On the motor shaft of a strain wave gear sits the piece that makes the wave. Please design it. Its front face, where the shaft's flange seats, is the datum; depths run backward.

The shaft is 11 h6 and may run right through; four M3 bolts on 17 mm come from its flange. Round your part goes a thin ball bearing: bore 25 mm when round, 4 mm wide, front flush with the datum, inner race 26.7 mm over its land, 0.02 mm radial play. About half that play must remain once fitted. Its cage, 27.6 to 30.4 mm across, has its back at 4.4 mm and could creep out rearward.

The bearing must be forced 0.28 mm out at two opposite points and as far in between them, without stretching. Running thrust pushes it backward. A 33.9 mm tube surrounds everything.

Input: 2,000 r/min, up to 0.7 N m, greased. 5,000 a year.

The race must bend without stretching, so the outline is as long as a 25.01 mm circle: 0.01 mm of press, which leaves half the bearing's play. Four tangent arcs give 25.57 mm on the long axis and 24.45 mm on the short. Arcs can be milled in tempered 42CrMo4 in the same holding as the 11 mm bore, so the wave is true to the shaft and needs no oval grinding. The rest is turned from bar.

Behind the race a 26.4 mm shoulder, 0.6 mm long, takes the thrust; it stands 0.4 mm proud even on the long axis. Behind that, a 29.5 mm flange stops 0.2 mm short of the cage and keeps it in the bearing. It passes freely inside the tube.

Two of the four M3 holes lie on the long axis and two on the short one, where 2.2 mm of metal still remains outside them. They run through the full 5.2 mm length. Between bore and threads 1.5 mm remains, less at the chamfers.

The model, in CadQuery:

```python
"""Cam."""

import math
import cadquery as cq

LEAD_IN = 0.3
M3 = (3, 0.5)
WAVE_Z = 15.7  # front of cam, bearing and flexspline
WAVE_BORE = 25
WAVE_WIDTH = 4
WAVE = 0.28  # the cam's lift: out at the long axis, and as far in at the short one
OVAL_OFFSET = WAVE / (1 - math.sqrt(0.5))
CAM_PRESS = 0.01  # cams are sorted by girth to leave the bearing 0.005 to 0.015 of play, and by lift to suit a pair of splines
CAM_BORE, CAM_CHAMFER = 11, 0.5  # motor shaft 11 h6 in 11 H7
CAM_SHOULDER_D, CAM_SHOULDER, CAM_REAR_CHAMFER = 26.4, 0.6, 1
CAM_FLANGE_D, CAM_FLANGE = 29.5, 0.6  # it stands 0.2 behind the cage and keeps it in the bearing
CAM_HOLES, CAM_CIRCLE = 4, 17  # M3, for the motor shaft's flange


def oval_arcs(plane, mean_d):
    """The wave's outline as four tangent quarter arcs, as long as a circle of mean_d; the long axis is X."""
    long, short = mean_d / 2 + WAVE, mean_d / 2 - WAVE
    x = mean_d / 2 * math.sqrt(0.5) + OVAL_OFFSET / 2
    y = mean_d / 2 * math.sqrt(0.5) - OVAL_OFFSET / 2
    return (
        plane.moveTo(x, -y)
        .threePointArc((long, 0), (x, y))
        .threePointArc((0, short), (-x, y))
        .threePointArc((-long, 0), (-x, -y))
        .threePointArc((0, -short), (x, -y))
        .close()
    )


cam = (
    oval_arcs(cq.Workplane("XY", origin=(0, 0, WAVE_Z)), WAVE_BORE + CAM_PRESS)
    .extrude(-WAVE_WIDTH)
    .faces(">Z").edges().chamfer(LEAD_IN)
    .faces("<Z").workplane(origin=(0, 0, 0))
    .circle(CAM_SHOULDER_D / 2).extrude(CAM_SHOULDER)
    .faces("<Z").workplane(origin=(0, 0, 0))
    .circle(CAM_FLANGE_D / 2).extrude(CAM_FLANGE)
    .faces(">Z").workplane(origin=(0, 0, 0))
    .cskHole(CAM_BORE, CAM_BORE + 2 * CAM_CHAMFER, 90)
    .faces("<Z").edges(cq.selectors.RadiusNthSelector(0)).chamfer(CAM_REAR_CHAMFER)
    .faces(">Z").workplane(origin=(0, 0, 0))
    .polarArray(CAM_CIRCLE / 2, 0, 360, CAM_HOLES).hole(M3[0])
)

result = cam
```
